- Shows a rental vehicle's fleet number on its rear bumper, as large as the place allows.
- Datum: midway between its two fixing points, which are M5 threads 240 apart on a level line, behind a plastic skin.
- The skin is flat for 146 each side of the datum, then curves away.
- A rubber safety edge stands proud of the skin. Its top is 48 below the datum, and the plate mustn't touch it.
- Above, the skin stays flat for 65.
- The same screws hold the skin, so the plate is clamped between their heads and soft plastic.
- Rain, road salt, pressure washing, and the odd knock from a trolley.
- 150 a year, each with its own number added later.

The flat of the skin decides the width: 290 mm leaves about 1 mm each side before the surface curves away and an edge would stand off.

Downwards there are 48 mm to the safety edge. The plate uses 46 and keeps 2 mm clear. Upwards the skin is flat for 65 mm, and the plate goes up to 64 mm above the screws, which makes it 110 mm high and puts its middle 9 mm above them. With the same 46 above as below, it would be only 92 mm high and leave 18 mm more of the flat unused. It would also fit either way up, and its number could end up upside down. At 64 mm, a plate that is turned over meets the safety edge, so it can't be fitted upside down.

It is 1.2 mm aluminium 5052-H32, laser cut and powder coated. That resists salt and spreads the screws' clamping over the soft skin. Two 5.5 mm holes take the M5 screws. The corners have a 10 mm radius, so that they don't catch clothing or a washing brush. There are no folds, and the face is free for the number except at the two screw heads, which are 9.5 mm wide and leave 230 mm between them.

CAD program (FreeCAD, mm):

```python
"""Number plate."""

import FreeCAD as App
import Part
from FreeCAD import Vector

SIDES = (1, -1)  # right, left
PLATE_W, PLATE_H, PLATE_SCREW_X = 290, 110, 120
PLATE_UP = 9  # its middle lies this far above the screws, so it can't be fitted upside down
T = 1.2  # thickness of its sheet
CLEAR = {3: 3.4, 4: 4.5, 5: 5.5, 6: 6.6, 8: 9, 10: 10.5}  # holes for screws

plate = Part.makeBox(PLATE_W, PLATE_H, T, Vector(-PLATE_W / 2, PLATE_UP - PLATE_H / 2, 0))
plate = plate.makeFillet(10, [e for e in plate.Edges if abs(e.Length - T) < 1e-6])

holes = [Part.makeCylinder(CLEAR[5] / 2, T + 2, Vector(s * PLATE_SCREW_X, 0, -1)) for s in SIDES]

result = plate.cut(holes)
Part.show(result)
```
